The nut of our bicycle's wheel clamp has to be held and turned with the fingers while the rider sets the clamp, often with cold or wet hands. Its smooth cone gives little grip, so we want a small folding handle on it.

Datum is the nut's axis, in the plane 10.5 mm from its clamping face. There the nut has a radius of 6.8 mm; nearer the wheel it grows to 9 mm. Two holes of 1.6 mm enter from opposite sides, in line, and end 3.8 mm from the axis. The handle hangs in them and must swing freely. It must go on after the nut is finished, and must not fall out on rough roads. Finger force only, rain and salt. Two nuts on each bicycle make 4,000 handles a year.

A D-shaped ring bent from one piece of 1.5 mm stainless wire needs no pin, no joint and no plating. The wire leaves 0.1 mm of play in the 1.6 mm holes, so the ring swings.

Its two ends point at each other and stop 4.2 mm from the axis, 0.4 mm short of the holes' bottoms. Each reaches 2.6 mm into the nut. To fit the ring, each end is pulled 2.6 mm outward, to pass the nut. This strains the wire at the tip by about 1.5%. Even hard-drawn stainless wire springs back fully from less than 1%, so the ends stay partly open. They are therefore pressed shut with pliers until they touch the holes' bottoms. Let go, they spring back a little and the ring swings. It can also slide sideways until one end meets its hole's bottom, which draws the other end outward. The holes are 3 mm deep, so each fitted ring is pushed to both sides and may slide 2 mm at most from one stop to the other; at least 1 mm of either end then always stays in the nut. A ring that slides farther is replaced.

The sides lead from the legs to a rounded tip 16 mm from the axis, enough for a fingertip. The ring is 22 mm across, and in its own plane the sides stay well outside the nut. The bends beside the legs have a radius of 2.5 mm and the tip 6 mm, which this wire takes without cracking.

The model, in FreeCAD:

```python
"""Skewer ring."""

import FreeCAD as App
import Part
from FreeCAD import Vector
from math import atan2, cos, sin, tan

BAIL = 1.5
BAIL_RADII = [2.5, 6, 2.5]

# Angle between the straight ends and the slanted sides
slant = atan2(21.5, 12)

# Distances from the sharp corners to the ends of their arcs
side = BAIL_RADII[0] / tan(slant / 2)
nose = BAIL_RADII[1] * tan(slant)

side_x, side_y = -side * sin(slant), 12 - side * cos(slant)
nose_x, nose_y = -21.5 + nose * sin(slant), nose * cos(slant)

# Middles of the arcs
side_mid_x = BAIL_RADII[0] * (sin(slant / 2) - 1)
side_mid_y = 12 - side + BAIL_RADII[0] * cos(slant / 2)
nose_mid_x = -21.5 + BAIL_RADII[1] / cos(slant) - BAIL_RADII[1]

BAIL_PATH = Part.Wire([
    Part.LineSegment(Vector(0, 4.2, 0), Vector(0, 12 - side, 0)).toShape(),
    Part.Arc(
        Vector(0, 12 - side, 0),
        Vector(side_mid_x, side_mid_y, 0),
        Vector(side_x, side_y, 0),
    ).toShape(),
    Part.LineSegment(Vector(side_x, side_y, 0), Vector(nose_x, nose_y, 0)).toShape(),
    Part.Arc(
        Vector(nose_x, nose_y, 0),
        Vector(nose_mid_x, 0, 0),
        Vector(nose_x, -nose_y, 0),
    ).toShape(),
    Part.LineSegment(Vector(nose_x, -nose_y, 0), Vector(side_x, -side_y, 0)).toShape(),
    Part.Arc(
        Vector(side_x, -side_y, 0),
        Vector(side_mid_x, -side_mid_y, 0),
        Vector(0, side - 12, 0),
    ).toShape(),
    Part.LineSegment(Vector(0, side - 12, 0), Vector(0, -4.2, 0)).toShape(),
])

profile = Part.Wire(Part.makeCircle(BAIL / 2, Vector(0, 4.2, 0), Vector(0, 1, 0)))
result = BAIL_PATH.makePipeShell([profile], True, False)
Part.show(result)
```
